Two of these keys sit side by side, 8 mm apart, in the face of an electricity meter, and each passes a finger's push to a small switch behind it. Measured from the outside of the face, which is 1.6 mm thick, each opening is 6.4 mm across and 5.9 mm in the direction of the other key, with 1 mm corners; the switch's plunger, 2.2 mm across, waits 6.3 mm below, moves 0.25 mm against 1.6 N and springs back. The boards that carry the switch may sit a few tenths high, a window lies 1.5 mm above the face, and the key must not fall out. That makes 20,000 keys a year, for dry use indoors or in a closed box.

A falling key is the first thing to prevent. I give it a flange, 8 x 7.5 mm and 1 mm thick, that lies behind the face and overlaps the opening by 0.8 mm all round. Two flanges at 8 mm pitch still clear each other by 0.5 mm.

The button is 6 x 5.5 mm, with 0.2 mm of play a side, and stands 1 mm proud, 0.5 mm short of the window. Its top edge is rounded to 0.4 mm.

Behind the flange a 2 mm stem ends 0.4 mm above the plunger. This slack takes up the boards' tolerance, so that a high board does not hold the switch down. A full press is then 0.4 + 0.25 = 0.65 mm, and the button still stands 0.35 mm above the face. The switch itself lifts the key by its 0.25 mm, and the slack may stay loose, so there is no spring.

I mould it in PC-ABS V0, parted and gated at the flange, where the marks are hidden.

The model, in build123d:

```python
"""Key. The outside of the meter's face lies at z = 60, and z rises toward the finger."""

from math import radians, tan
from build123d import *

DRAFT = 0.5
METER_WALL = 1.6
FACE = 60
BOARD_T = 1.6
MAIN_Z = 49.6
KEY_W = 6
KEY_L = 5.5
KEY_PROUD = 1
KEY_SLACK = 0.4
SWITCH_H = 2.5
MAIN_TOP, CEILING = MAIN_Z + BOARD_T, FACE - METER_WALL


def lean(height, draft=DRAFT):
    """What a drafted feature loses across, over its height."""
    return 2 * abs(height) * tan(radians(draft))


def block(width, length, wide_z, narrow_z, x=0, y=0, radius=0, draft=DRAFT):
    """A drafted block, sized at its wide end."""
    with BuildPart() as feature:
        with BuildSketch(Plane.XY.offset(wide_z)), Locations((x, y)):
            RectangleRounded(width, length, radius) if radius else Rectangle(width, length)
        extrude(amount=narrow_z - wide_z)
        sides = feature.faces().filter_by(Plane.XY, reverse=True)
    return feature.solid().draft(sides, Plane((0, 0, wide_z), z_dir=(0, 0, narrow_z - wide_z)), draft)


def peg(d, from_z, to_z, draft=DRAFT):
    """A round boss or core pin of diameter d at from_z; it narrows toward to_z, or widens with a negative draft."""
    return turned((0, from_z), (d, from_z), (d - lean(to_z - from_z, draft), to_z), (0, to_z))


def turned(*outline):
    """An outline of (diameter, z) revolved about z."""
    with BuildPart() as feature:
        with BuildSketch(Plane.XZ):
            Polygon(*[(d / 2, z) for d, z in outline], align=None)
        revolve(axis=Axis.Z)
    return feature.part


with BuildPart() as key:
    add(block(KEY_W, KEY_L, CEILING, FACE + KEY_PROUD, radius=0.8))
    fillet(key.edges().group_by(Axis.Z)[-1], 0.4)
    add(block(KEY_W + 2, KEY_L + 2, CEILING - 1, CEILING, radius=1))
    add(peg(2, CEILING - 1, MAIN_TOP + SWITCH_H + KEY_SLACK))

result = key.part
```
